- Top cover of a flooded underwater camera vehicle; 3,000 a year.
- Datum: x to port, y aft from the nose, z up, in mm.
- It stands on a plate at z 5. Screws of 3.5 mm come up through the plate at (±66, 64), (±79, 180), (±68, 262) and (±30, 337); one may pull with 50 N.
- The lower cover meets it at z 0 ahead of y 112, and at z -5 behind y 141. The nose piece meets it on a curve through (0, 36), (±61, 50) and (±103, 64).
- Ducts, 71 across and 39 long, with inlet centres at: (±135, 126.5, -5), top leaning 30° inboard; (±75.5, 314.5, -33), leaning 30° outboard; (±111, 205.5, 40), pointing aft, each on a pylon down the flank. Their flow must stay free.
- An oval post, 24 x 36, rises at (0, 321).
- A cable socket, 15 across, leaves through the tail at x 0, z -9; its plug is 16 across.
- Inside lies a 100 mm hull with its axis at z -8. Foam fills the crown above it to within 0.4 mm of the shell.
- Sea water, no pressure difference; air must escape.

Water stands on both sides, so the shell needs only handling stiffness: 2 mm of PC-ABS, injection moulded and painted. The mould parts along the side seam. Edges where its halves shut on each other around the front ducts widen toward that seam at 3 degrees, otherwise the steel would scrape.

Eight posts reach down to the plate. They are 6.6 mm across at the foot, thicken by 0.6 degrees of draft toward the roof, and have 2.8 mm pilots for the screws. Corners between walls have 1 mm of radius and post roots 0.6 mm.

Hollows of 32.5 mm radius follow the axes of the front ducts, so that the skin does not stand in their streams. Those of the shoulder ducts keep this radius to 5 mm ahead of the inlet and narrow to 16.5 mm over the next 41 mm: a ramp that leads the water in. The flanks are notched for the pylons. The notches' fore and aft edges open by only 0.6 degrees, so the mould's halves must shut on the sloping face of the flank there, not along these edges. Four slots behind the crown, 2.6 x 16 mm at the skin, and three in the tail, 2.4 x 10 mm, let the air out as the vehicle sinks. The crown stands 8 mm above the slots, but the foam under it leaves room for no more than a film of air.

CAD program (FreeCAD, mm):

```python
"""Upper shell."""

import math
import FreeCAD as App
import Part
from FreeCAD import Vector

NOSE_Y, TAIL_Y = -3, 378
BODY_ROWS = [(8, 43, 15, -30), (25, 63, 27, -42), (55, 78, 39, -55), (100, 88, 50, -65), (160, 93, 56, -68), (220, 91, 53, -65), (280, 81, 44, -53), (330, 61, 30, -38), (362, 34, 13, -23)]
CHEEK_Y = 32
CHEEK_ROWS = [(39, 69, 20, 15, 15), (51, 74, 35, 23, 23), (70, 78, 48, 29, 27), (100, 77, 55, 34, 29), (135, 70, 53, 40, 28), (175, 57, 46, 42, 24), (205, 45, 39, 34, 20)]
FULL_TOP, FULL_BELLY = 2.2, 2.5
SPINE_X, SPINE_STEP, SPINE_EDGE = 40, 1.5, 1
WALL = 2
SEAM_GAP = 0.4
SEAM_FRONT_Z, SEAM_REAR_Z, SEAM_RAMP = 0, -5, (112, 141)
BROW_SEAM = [(0, 36), (20, 37.2), (42, 42.5), (61, 50), (82, 58), (103, 64), (125, 69), (145, 73)]
VENTS, VENT_PITCH, VENT_W, VENT_Y = 4, 8.5, 2.4, (258, 274)
PYLON_SEAM_Y, PYLON_SEAM = 258, (0.8, 0.5)  # width, depth
SCALLOP_R = 32.5
SHELL_SCREWS = [(66, 64), (79, 180), (68, 262), (30, 337)]
DRAFT, SHUT_OFF = 0.6, 3  # on walls; on edges where a mould's halves shut on each other
CORNER_R = WALL / 2
BOSS_R = 0.6
WALL_RUN = 50  # a corner longer than this lies between walls, a shorter one round a boss
OUTLET_WAY_R = 35
FRONT_AT, FRONT_LEAN = (135, 126.5, -5), -30
REAR_AT, REAR_LEAN = (75.5, 314.5, -33), 30
SHOULDER_AT, SHOULDER_FOOT = (111, 205.5, 40), 235
DUCT_R = 35.4
DUCT_L = 39
POST_ROWS = [(24, 321, 12, 18), (32, 324, 11.5, 16.5), (42, 331, 10.5, 14), (50, 336, 10.5, 13.5), (57, 339, 11.5, 14)]
HULL_Z = -8
SOCKET_Z = -9
PLATE_T = 3
PLATE_Z = 2
PLATE_TOP = PLATE_Z + PLATE_T
SIDES = (1, -1)


def curve(xs, ys):
    """The natural cubic spline through the points, as a function."""
    h = [b - a for a, b in zip(xs, xs[1:])]
    bend, carry = [0.0] * len(xs), [0.0] * len(xs)
    for i in range(1, len(h)):
        pivot = 2 * (h[i - 1] + h[i]) - h[i - 1] * carry[i - 1]
        carry[i] = h[i] / pivot
        bend[i] = (6 * ((ys[i + 1] - ys[i]) / h[i] - (ys[i] - ys[i - 1]) / h[i - 1]) - h[i - 1] * bend[i - 1]) / pivot
    for i in range(len(h) - 1, 0, -1):
        bend[i] -= carry[i] * bend[i + 1]

    def value(x):
        i = min(max(sum(knot <= x for knot in xs) - 1, 0), len(h) - 1)
        b = (x - xs[i]) / h[i]
        a = 1 - b
        return a * ys[i] + b * ys[i + 1] + ((a**3 - a) * bend[i] + (b**3 - b) * bend[i + 1]) * h[i] ** 2 / 6

    return value


def ease(x, start, end):
    t = min(max((x - start) / (end - start), 0), 1)
    return t * t * (3 - 2 * t)


def slope(degrees):
    return math.tan(math.radians(degrees))


def inset(size, y, wall):
    """A profile's size at y, taken in by a wall that is measured square to the profile."""
    return min(size(y + wall * math.sin(k / 20)) - wall * math.cos(k / 20) for k in range(-30, 31))


def full(angle, power):
    """A point of the unit superellipse."""
    c, s = math.cos(angle), math.sin(angle)
    r = (abs(c) ** power + abs(s) ** power) ** (-1 / power)
    return r * c, r * s


def through(points, closed=False):
    """A spline edge with its points at even parameters."""
    spline = Part.BSplineCurve()
    spline.interpolate(Points=[Vector(*p) for p in points], PeriodicFlag=closed, Parameters=[float(k) for k in range(len(points) + closed)])
    return spline.toShape()


def smooth(points):
    """A spline edge with its parameters spaced as its points are."""
    spline = Part.BSplineCurve()
    spline.interpolate(points)
    return spline.toShape()


def polygon(points):
    """A closed wire of straight edges."""
    corners = [Vector(*p) for p in points]
    return Part.Wire([Part.makeLine(a, b) for a, b in zip(corners, corners[1:] + corners[:1])])


def loft(sections):
    return Part.makeLoft(sections, True, False, False, 8)


def body_angle(y):
    return math.acos(min(max(1 - 2 * (y - NOSE_Y) / (TAIL_Y - NOSE_Y), -1), 1))


def body_section(y, wall):
    """The body's outline at y: the raised spine, a step to each side of it, and one curve round flanks and belly."""
    knots = [0, *(body_angle(row[0]) for row in BODY_ROWS), math.pi]
    ends = [(0, 0), (HULL_Z, SEAM_REAR_Z), (HULL_Z, SEAM_REAR_Z)]
    width, top, bottom = (curve(knots, [a, *(row[k + 1] for row in BODY_ROWS), b]) for k, (a, b) in enumerate(ends))
    mid = HULL_Z + (SEAM_REAR_Z - HULL_Z) * ease(y, 0, 100)
    half = inset(lambda v: width(body_angle(v)), y, wall)
    high = inset(lambda v: top(body_angle(v)) - mid, y, wall)
    deep = inset(lambda v: mid - bottom(body_angle(v)), y, wall)
    step = SPINE_STEP * ease(y, 45, 110) * (1 - ease(y, 290, 340))
    ridge, edge = SPINE_X / 91 * (0.75 + 0.25 * ease(-y, -340, -160)) * (1 + 0.12 * ease(-y, -140, -50)), SPINE_EDGE / 91
    crown = lambda u: (1 - abs(u) ** FULL_TOP) ** (1 / FULL_TOP)
    spine = [(half * u, y, mid + high * crown(u)) for u in ((ridge - edge) * k / 3 for k in range(-3, 4))]
    first = math.atan2(crown(ridge + edge), ridge + edge)
    upper = [full(first * (1 - k / 5), FULL_TOP) for k in range(5)]
    lower = [full(-math.pi / 2 * k / 7, FULL_BELLY) for k in range(8)]
    flank = [(half * u, y, mid + (high - step * 1.1) * v) for u, v in upper] + [(half * u, y, mid + deep * v) for u, v in lower]
    flank += [(-x, y, z) for x, y, z in flank[-2::-1]]
    return Part.Wire([
        through(flank),
        Part.makeLine(Vector(*flank[-1]), Vector(*spine[0])),
        through(spine),
        Part.makeLine(Vector(*spine[-1]), Vector(*flank[0]))])


def main_body(wall=0):
    first, last = NOSE_Y + wall + 1.5, TAIL_Y - wall - 0.6
    a, b = body_angle(first), body_angle(last)
    return loft([body_section(NOSE_Y + (TAIL_Y - NOSE_Y) * (1 - math.cos(a + (b - a) * k / 25)) / 2, wall) for k in range(26)])


def cheek(side, wall=0):
    """The bulge that carries a lamp; it sinks into the body behind the front duct."""
    root = lambda y: math.sqrt(max(y - CHEEK_Y, 0))
    centre = curve([row[0] for row in CHEEK_ROWS], [row[1] for row in CHEEK_ROWS])
    sizes = [curve([0, *(root(row[0]) for row in CHEEK_ROWS)], [0, *(row[k] for row in CHEEK_ROWS)]) for k in (2, 3, 4)]
    sections, a, b = [], root(CHEEK_Y + wall + 0.8), root(CHEEK_ROWS[-1][0])
    for k in range(16):
        y = CHEEK_Y + (a + (b - a) * k / 15) ** 2
        outer = inset(lambda v: centre(v) + sizes[0](root(v)), y, wall)
        inner = -inset(lambda v: sizes[0](root(v)) - centre(v), y, wall)
        high, deep = (inset(lambda v: size(root(v)), y, wall) for size in sizes[1:])
        mid = SEAM_FRONT_Z + (SEAM_REAR_Z - SEAM_FRONT_Z) * ease(y, 88, 168)
        ring = [(-math.cos(j * math.pi / 8), math.sin(j * math.pi / 8)) for j in range(16)]
        sections.append(Part.Wire([through([(side * ((outer + inner) / 2 + u * (outer - inner) / 2), y, mid + v * (high if v > 0 else deep)) for u, v in ring], closed=True)]))
    return loft(sections)


def skin(wall=0):
    """The fairing as one solid; with a wall, the room inside it."""
    return main_body(wall).fuse([cheek(1, wall), cheek(-1, wall)])


def turned(*points, at):
    """A solid of revolution from (radius, height) corners; a list among them is a smooth curve."""
    runs = [[Vector(r, 0, z) for r, z in (p if isinstance(p, list) else [p])] for p in points]
    edges = []
    for run, following in zip(runs, runs[1:] + runs[:1]):
        if len(run) > 1:
            edges.append(smooth(run))
        if (run[-1] - following[0]).Length > 1e-6:
            edges.append(Part.makeLine(run[-1], following[0]))
    solid = Part.Face(Part.Wire(edges)).revolve(Vector(0, 0, 0), Vector(0, 0, 1), 360)
    return solid.transformed(at.toMatrix())


def rod(start, d, length, draft):
    """An upright pin or hole of diameter d at its start; it widens by the draft."""
    return Part.makeCone(d / 2, d / 2 + length * slope(draft), length, Vector(*start), Vector(0, 0, 1))


def bore(plane, start, r, length):
    """A cylinder along a canted duct's axis, with its seam line on the outward side."""
    at = plane * App.Placement(Vector(0, 0, start), App.Rotation(Vector(0, 0, 1), 180))
    return Part.makeCylinder(r, length).transformed(at.toMatrix())


def prism(points, way):
    return Part.Face(polygon(points)).extrude(Vector(*way))


def ruled(*outlines):
    return Part.makeLoft([polygon(points) for points in outlines], True, True)


def wedge(x, y, z, draft):
    """A box whose four sides lean out by the draft from z[0] to z[1]."""
    grow = abs(z[1] - z[0]) * slope(draft)
    return ruled(*([(x[0] - g, y[0] - g, h), (x[1] + g, y[0] - g, h), (x[1] + g, y[1] + g, h), (x[0] - g, y[1] + g, h)] for g, h in zip((0, grow), z)))


def shrunk(points, by):
    """A counter-clockwise polygon with every side moved in."""
    out = []
    for before, here, after in zip(points[-1:] + points, points, points[1:] + points[:1]):
        a, b = (Vector(p[1] - q[1], q[0] - p[0], 0).normalize() for p, q in ((before, here), (here, after)))
        move = (a + b) * (by / (1 + a.dot(b)))
        out.append((here[0] + move.x, here[1] + move.y))
    return out


def drafted(points, *levels):
    """A polygon lofted through levels of (height, how far its sides are moved in)."""
    return ruled(*([(x, y, z) for x, y in shrunk(points, by)] for z, by in levels))


def point_on(edge, t):
    """The parameter at a fraction of the edge's length."""
    return edge.getParameterByLength(t * edge.Length)


def corner_angle(face, other, edge, t):
    """The degrees by which two faces turn at their common edge; negative in a hollow corner."""
    u = point_on(edge, t)
    point, along = edge.valueAt(u), edge.derivative1At(u)
    if edge.Orientation == "Reversed":
        along = along * -1
    a, b = (f.normalAt(*f.Surface.parameter(point)) for f in (face, other))
    return math.degrees(math.copysign(a.getAngle(b), a.cross(b).dot(along)))


def inside_corners(part, shortest=20, turn=45):
    """Each run of edges, of that length at least, where two faces meet in a hollow corner that turns by so many degrees or more."""
    sides, hollow = {}, []
    for face in part.Faces:
        for edge in face.Edges:
            sides.setdefault(edge.hashCode(), []).append((face, edge))
    for (face, edge), (other, _) in (pair for pair in sides.values() if len(pair) == 2):
        if any(corner_angle(face, other, edge, t) < -turn for t in (0.1, 0.5, 0.9)):
            hollow.append(edge)
    if not hollow:
        return []
    middles = [Part.Vertex(edge.valueAt(point_on(edge, 0.5))) for edge in hollow]
    runs = Part.Compound(hollow).connectEdgesToWires(False, 1e-9).Wires
    return [[edge for edge, middle in zip(hollow, middles) if run.distToShape(middle)[0] < 0.01] for run in runs if run.Length > shortest]


def placed(origin, x_dir, z_dir):
    return App.Placement(origin, App.Rotation(x_dir, z_dir.cross(x_dir), z_dir, "ZXY"))


def canted(at, lean, side):
    c, s = math.cos(math.radians(lean)), math.sin(math.radians(lean))
    return placed(Vector(side * at[0], at[1], at[2]), Vector(-side * c, 0, s), Vector(side * s, 0, c))


def shoulder(side):
    c, s = math.cos(math.radians(SHOULDER_FOOT)), math.sin(math.radians(SHOULDER_FOOT))
    return placed(Vector(side * SHOULDER_AT[0], *SHOULDER_AT[1:]), Vector(side * c, 0, s), Vector(0, 1, 0))


FRONT = {s: canted(FRONT_AT, FRONT_LEAN, s) for s in SIDES}
REAR = {s: canted(REAR_AT, REAR_LEAN, s) for s in SIDES}
SHOULDER = {s: shoulder(s) for s in SIDES}


def ahead_of_brow(shift):
    """All that lies ahead of the seam round the nose, moved aft by shift."""
    line = [Vector(-x, y + shift, -90) for x, y in BROW_SEAM[:0:-1]] + [Vector(x, y + shift, -90) for x, y in BROW_SEAM]
    corners = [line[-1], Vector(line[-1].x, -40, -90), Vector(line[0].x, -40, -90), line[0]]
    outline = Part.Wire([smooth(line), *(Part.makeLine(a, b) for a, b in zip(corners, corners[1:]))])
    return Part.Face(outline).extrude(Vector(0, 0, 180))


def beyond_seam(way, shift):
    """All that lies above (1) or below (-1) the side seam, moved up by shift."""
    line = [(-60, SEAM_FRONT_Z), (SEAM_RAMP[0], SEAM_FRONT_Z), (SEAM_RAMP[1], SEAM_REAR_Z), (440, SEAM_REAR_Z)]
    return prism([(-200, y, z + shift) for y, z in line] + [(-200, 440, way * 130), (-200, -60, way * 130)], (400, 0, 0))


def post_outline(z, y, half_width, half_chord, play=0):
    return Part.Wire([through([((half_width + play) * math.sin(k * math.pi / 8), y + (half_chord + play) * math.cos(k * math.pi / 8), z) for k in range(16)], closed=True)])


def socket_notch():
    radius = 8
    a, b = Vector(radius, 366, SEAM_REAR_Z), Vector(-radius, 366, SEAM_REAR_Z)
    c, d = Vector(0.1 - radius, 366, SOCKET_Z), Vector(radius - 0.1, 366, SOCKET_Z)
    return Part.Face(Part.Wire([
        Part.Arc(a, Vector(0, 366, SEAM_REAR_Z + radius - 3.5), b).toShape(),
        Part.makeLine(b, c),
        Part.Arc(c, Vector(0, 366, SOCKET_Z + 0.1 - radius), d).toShape(),
        Part.makeLine(d, a)])).extrude(Vector(0, 45, 0))


def scallops(wall):
    """The hollows that lead water past the upper shell, out of the front ducts and into the middle ones."""
    outlets = [bore(FRONT[s], 20, SCALLOP_R + wall, 90) for s in SIDES]
    return outlets + [turned((0, 25), [(SCALLOP_R + wall, 25), (SCALLOP_R + wall, -5), (SCALLOP_R - 4 + wall, -25), (SCALLOP_R - 16 + wall, -46)], (0, -46), at=SHOULDER[s]) for s in SIDES]


DUCT_WAY_R = DUCT_R + 0.6


def duct_way(plane):
    """The room of a canted duct, run on past both its ends."""
    return bore(plane, -30, DUCT_WAY_R, 110)


def duct_shadow(plane, height, r, reach):
    """What a duct's rim sweeps as a shell comes straight over it, and a slot from there out through the flank; both widen toward the seam."""
    rim = plane.multVec(Vector(0, 0, height))
    grow = abs(reach) * slope(SHUT_OFF) / plane.Rotation.multVec(Vector(0, 0, 1)).z
    outlines = []
    for z, size in ((0, r), (reach, r + grow)):
        at = App.Placement(rim + Vector(0, 0, z), plane.Rotation)
        a, b, c, d, e = (at.multVec(Vector(u * size, v * size, 0)) for u, v in ((0, -1), (1, 0), (0, 1), (-1, 1), (-1, -1)))
        outlines.append(Part.Wire([Part.Arc(a, b, c).toShape(), Part.makeLine(c, d), Part.makeLine(d, e), Part.makeLine(e, a)]))
    return Part.makeLoft(outlines, True, True)


def outlet_shadow(side):
    return duct_shadow(FRONT[side], DUCT_L + 0.3, OUTLET_WAY_R, -60)


def upper_openings():
    cuts = [socket_notch(), loft([post_outline(z, *POST_ROWS[0][1:], play) for z, play in ((10, 0.3), (45, 0.9))])]
    cuts += [wedge((x - VENT_W / 2, x + VENT_W / 2), VENT_Y, (40, 52), 1) for x in ((k - (VENTS - 1) / 2) * VENT_PITCH for k in range(VENTS))]
    cuts += [wedge((x - 1, x + 1), (347, 357), (8, 30), 1) for x in (-6, 0, 6)]  # air vents in the tail
    for s in SIDES:
        cuts += [outlet_shadow(s), duct_way(REAR[s])]
        y = SHOULDER_AT[1]
        notch = [(s * 76.5, y - 0.3), (s * 120, y - 0.3), (s * 120, y + DUCT_L + 0.3), (s * 78.5, y + DUCT_L + 0.3)]
        cuts.append(drafted(notch[::s], (-10, -0.55), (40, 0)))
    return cuts


def pylon_seams():
    """The seam behind each middle duct's pylon, moulded as a groove"""
    (wide, deep), y, x, front = PYLON_SEAM, PYLON_SEAM_Y, 78.5, SHOULDER_AT[1] + DUCT_L - 1
    outline = [(x, front), (x + wide, front), (x + wide, y - wide), (100, y - wide), (100, y), (x, y)]
    core = main_body(deep)
    return [drafted([(s * u, v) for u, v in outline][::s], (-10, 0.15), (30, -0.2)).cut(core) for s in SIDES]


def upper_outside():
    return skin().cut(ahead_of_brow(SEAM_GAP / 2)).cut(beyond_seam(-1, SEAM_GAP / 2)).cut(scallops(0))


def upper_bosses():
    # Posts that stand on the frame plate and take the shell screws
    posts = [rod((s * x, y, PLATE_TOP), 6.6, 45, DRAFT) for x, y in SHELL_SCREWS for s in SIDES]
    pilots = [rod((s * x, y, PLATE_TOP), 2.8, 45, -0.5) for x, y in SHELL_SCREWS for s in SIDES]
    return [post.cut(pilot) for post, pilot in zip(posts, pilots)]


def upper_room():
    return skin(WALL).cut(scallops(WALL) + upper_bosses())


def make_upper_shell():
    shell = upper_outside().cut(upper_room())
    shell = shell.cut(upper_openings())
    for corner in inside_corners(shell, WALL_RUN, turn=35):
        shell = shell.makeFillet(CORNER_R, corner)
    for corner in inside_corners(shell):
        shell = shell.makeFillet(BOSS_R, corner)
    return shell.cut(pylon_seams())


result = make_upper_shell()
Part.show(result)
```
